A robot's forearm has a belt chamber on each side, closed by a cast cover. This part seals the joint against dust and spatter.

Datum: the wrist axis; x forwards, z up.

- Outline of both faces: a band round circles (x, z, radius) (−354, 14, 14), (0, 0, 52), (−200, −80, 200) and (−354, 92, 14), drawn in below by a hollow arc of radius 220 about (−195, −204).
- Forearm's rim: 11 mm wide, machined.
- Cover's edge: 4 mm wide, with 14 mm bosses at the screws, machined.
- M4 screws, 6.5 mm inside the outline. Both sides, about: (−361, 52), (−265, 16), (31, ±33), (−129, 100), (−272, 107). One side also (−101, 2); the other also (−45, −27).
- Two per robot, 800 a year.

Both faces are machined, so a thin solid sheet is enough: NBR, 1 mm thick, squeezed to about 0.8 mm. The shape is flat, and a steel-rule die cuts it in one stroke.

The two sides differ in only one screw. I give the gasket all eight holes, so one die and one stock item serve both sides; on either side one hole stays empty.

The band is 5 mm wide, which covers the cover's 4 mm edge with a little to spare. The screws lie 6.5 mm in from the outline, so a plain band would only graze their holes. Round each 4.5 mm hole I leave a ring 12 mm across, which joins the band. The screws then locate the long, limp strip. The unused hole begins 4.25 mm in, just inside the cover's 4 mm edge, so it does not break the seal.

The part in build123d (millimetres):

```python
"""Fork gasket, laid flat. The wrist axis is at x = 640, y = 0; y here is the brief's z."""

import math
from build123d import *

FOREARM = 640
CLEAR = {3: 3.4, 4: 4.5, 5: 5.5, 6: 6.6, 8: 9, 10: 11, 12: 13.5, 14: 15.5, 16: 18, 25: 25.5, 32: 32.5}
GASKET = (1, 0.8)
WELL_SLANT = 50
FORK = [(286, 14, 14), (445, -204, -220), (FOREARM, 0, 52), (440, -80, 200), (286, 92, 14)]
FORK_WALL = 5
FORK_SCREW_INSET = 6.5
FORK_SCREWS_NEAR = [(277, 52), (375, 12), (539, 2), (672, -34), (672, 34), (512, 101), (368, 109)]
FORK_SCREWS_FAR = [*FORK_SCREWS_NEAR[:2], (598, -21), *FORK_SCREWS_NEAR[3:]]  # clear of the belt on that side
WAYS = {"+X": (1, 0, 0), "-X": (-1, 0, 0), "+Y": (0, 1, 0), "-Y": (0, -1, 0), "+Z": (0, 0, 1), "-Z": (0, 0, -1),
        "/X": (math.sin(math.radians(WELL_SLANT)), 0, math.cos(math.radians(WELL_SLANT)))}
CUT = Mode.SUBTRACT


def facing(way, at=(0, 0, 0)):
    return Plane(at, x_dir=(0, 1, 0) if way[1] == "X" else (1, 0, 0), z_dir=WAYS[way])


def polar(r, degrees):
    return r * math.cos(math.radians(degrees)), r * math.sin(math.radians(degrees))


def outline(corners):
    """A face from its corners: (x, y), or (x, y, radius)."""
    face = Face(Wire.make_polygon([c[:2] for c in corners]))
    for x, y, *radius in corners:
        if radius:
            face = face.fillet_2d(radius[0], [min(face.vertices(), key=lambda v: math.dist((v.X, v.Y), (x, y)))])
    return face


def wrap(circles, inset=0):
    """The face inside a band laid anticlockwise round circles (x, y, r); it passes inside those with a negative r."""
    circles = [(x, y, r - inset) for x, y, r in circles]
    pairs = list(zip(circles, circles[1:] + circles[:1]))
    normals = [math.degrees(math.atan2(b[1] - a[1], b[0] - a[0]) - math.acos((a[2] - b[2]) / math.dist(a[:2], b[:2]))) for a, b in pairs]
    on = lambda c, angle: Vector(c[:2]) + Vector(polar(c[2], angle))
    edges = []
    for (a, b), before, after in zip(pairs, normals[-1:] + normals, normals):
        turn = (after - before) % 360 - (360 if a[2] < 0 else 0)
        edges += [Edge.make_three_point_arc(on(a, before), on(a, before + turn / 2), on(a, after)), Edge.make_line(on(a, after), on(b, after))]
    return Face(Wire(edges))


def prism(face, axis, start, end, mode=Mode.ADD, draft=0):
    """Extrudes a face along an axis from start to end."""
    plane = {"X": Plane.YZ.offset(start), "Y": Plane.XZ.offset(-start), "Z": Plane.XY.offset(start)}[axis]
    way = Vector(WAYS["+" + axis]) * math.copysign(1, end - start)
    face = plane * face
    return extrude(face if face.normal_at().dot(way) > 0 else -face, abs(end - start), taper=draft, mode=mode)


def spin(points, at=Plane.XY, mode=Mode.ADD):
    """Revolves corners (r, z) or (r, z, radius) about a plane's normal."""
    return revolve(at.location * (Plane.XZ * outline(points)), Axis(at.origin, at.z_dir), mode=mode)


def on_edge(face, points):
    """The points of a face's outline that lie nearest to those given."""
    return [tuple(round(v, 1) for v in tuple(face.outer_wire().closest_points(Vector(p))[0])[:2]) for p in points]


def machine(features):
    """Cuts holes, pockets and seats from the part that is being built."""
    for feature in features.values():
        if feature.kind == "slot":
            end = tuple(facing(feature.way).to_local_coords(Vector(feature.run)))[:2]
            tool = prism(wrap([(0, 0, feature.d / 2), (*end, feature.d / 2)]), "Z", feature.above + 0.01, -feature.depth, Mode.PRIVATE)
        else:
            tool = spin(feature.profile(), mode=Mode.PRIVATE)
        add([tool.moved(place) for place in feature.places()], mode=CUT, clean=False)


def gasket(edge, opening, screws, size, land=0):
    """A cover's outline, less its opening; land keeps a ring round each screw."""
    with BuildSketch() as sketch:
        add(edge)
        add(opening, mode=CUT)
        if land:
            with Locations(*screws):
                Circle(land / 2)
        with Locations(*screws):
            Circle(CLEAR[size] / 2, mode=CUT)
    return sketch.sketch.face()


FORK_SCREWS = {side: on_edge(wrap(FORK, FORK_SCREW_INSET), points) for side, points in ((1, FORK_SCREWS_FAR), (-1, FORK_SCREWS_NEAR))}
face = gasket(wrap(FORK), wrap(FORK, FORK_WALL), sorted({*FORK_SCREWS[1], *FORK_SCREWS[-1]}), 4, 12)
thickness = GASKET[0]
features = {}

with BuildPart() as piece:
    prism(face, "Z", 0, thickness)
    machine(features)

result = piece.part
```
